Where a powered thigh bar leaves the cover of its hip arm, the cover needs a slot, and a finger could follow the bar in. Design a guard that turns with the bar and shuts the slot ahead of it.

Datum: hip axis, with the thigh hanging straight down.
- The bar is 36 mm wide, and its front face lies 20 mm ahead of the axis. It has two M4 threads there, 59 mm below the axis and 9 mm either side of the middle.
- The bar swings from 30 degrees back to 45 forward.
- The slot is 44 mm wide at the front. For the cables it is 62 mm wide from 40 mm ahead of the axis backward, wherever it lies more than 30 mm below the axis. It runs from below up to 13 degrees under the horizontal at the front; above that the cover is closed.
- Inside the cover, the arm's two side plates stand 64 mm apart.
- The cover's inside comes no nearer to the axis than 51.5 mm.
- A finger may push with 20 N.
- 200 a year.

Since the guard turns about the hip axis, an arc centred there keeps the same gap at every angle. Its outside radius is 50 mm, at least 1 mm inside the cover.

The worst position is 30 degrees back. The arc ends 43 degrees above the horizontal with the thigh straight down, and a 6 mm straight tail adds about 7 more. At full backward swing the tip is then 20 degrees above the horizontal, behind the closed cover even with the higher slot that is asked for below.

The guard is a laser-cut strip of 5052, 1.5 mm thick, with a foot as wide as the bar and a wider arc. This alloy takes the 60 degree bend between foot and arc, and the arc is rolled. The flat foot has two 4.5 mm holes for the M4 screws. A 20 N push at the tail's tip acts 54 mm from the foot's bend: 1,080 / 13.5 = 80 MPa.

A finger can be hurt in two places. Where the slot is 62 mm wide, a 36 mm strip would leave 13 mm open on either side, enough for a finger. The arc and tail are therefore 58 mm wide, which leaves 2 mm there and 3 mm to each side plate; the foot, which passes through the 44 mm slot, stays at 36.

At 45 degrees forward the foot comes within about 6 mm of the slot's upper edge and can crush a fingertip that rests on the arc. No shape of the guard cures this, so the cover's designer is asked to run the 44 mm slot up to 10 degrees above the horizontal, which leaves 26 mm there. Until the covers are cut so, the danger stays and the arm isn't fit for use. The arc is drawn for that slot: it sweeps 103 degrees, so that at full backward swing its tip still reaches 10 degrees past the slot's edge. With 80 degrees it would end 13 degrees short of it.

The part in OpenSCAD (millimetres):

```openscad
// Finger guard. A strip: its foot lies on the thigh bar's front, its arc is centred on the hip axis.

$fn = 192;
eps = 0.01;

HIP_W = 36;
GUARD_R = 50;  // it turns with the thigh bar and shuts the slot in the arm's nose
GUARD_T = 1.5;
GUARD_BEND = 60;
GUARD_SWEEP = 103;
GUARD_TAIL = 6;
GUARD_W = 58;  // arc and tail, for the slot's 62 mm part
GUARD_FOOT = -65;
GUARD_SCREW = [-59, 9];
BAR = 40;
CLEAR_4 = 4.5;

half = HIP_W / 2;
wide = GUARD_W / 2;

function arc(centre, r, from, to) =
    let (n = ceil($fn * abs(to - from) / 360))
    [for (i = [0:n]) let (a = from + (to - from) * i / n) centre + r * [cos(a), sin(a)]];

function reversed(points) = [for (i = [len(points) - 1:-1:0]) points[i]];

// One side of the strip, from the foot to the tail's tip
function face(x, radius, knee) =
    let (
        knee_x = x + knee,
        knee_y = (knee_x * cos(GUARD_BEND) - radius - knee) / sin(GUARD_BEND),
        end = GUARD_SWEEP - GUARD_BEND
    )
    concat(
        [[x, GUARD_FOOT]],
        arc([knee_x, knee_y], knee, 180, 180 - GUARD_BEND),
        arc([0, 0], radius, -GUARD_BEND, end),
        [radius * [cos(end), sin(end)] + GUARD_TAIL * [-sin(end), cos(end)]]
    );

module strip() {
    linear_extrude(height = GUARD_W, center = true)
        polygon(concat(
            face(BAR / 2 + GUARD_T, GUARD_R, GUARD_T),
            reversed(face(BAR / 2, GUARD_R - GUARD_T, 2 * GUARD_T))
        ));
}

difference() {
    strip();

    // up to the arc's start it is only as wide as the bar, to pass through the slot
    for (z = [-wide - eps, half])
        translate([0, 0, z])
            linear_extrude(height = wide - half + eps)
                polygon([
                    [0, 0],
                    [0, 2 * GUARD_FOOT],
                    [-2 * GUARD_FOOT / tan(GUARD_BEND), 2 * GUARD_FOOT]
                ]);

    for (s = [-1, 1])
        translate([BAR / 2 - eps, GUARD_SCREW[0], s * GUARD_SCREW[1]])
            rotate([0, 90, 0])
                cylinder(d = CLEAR_4, h = GUARD_T + 2 * eps);
}
```
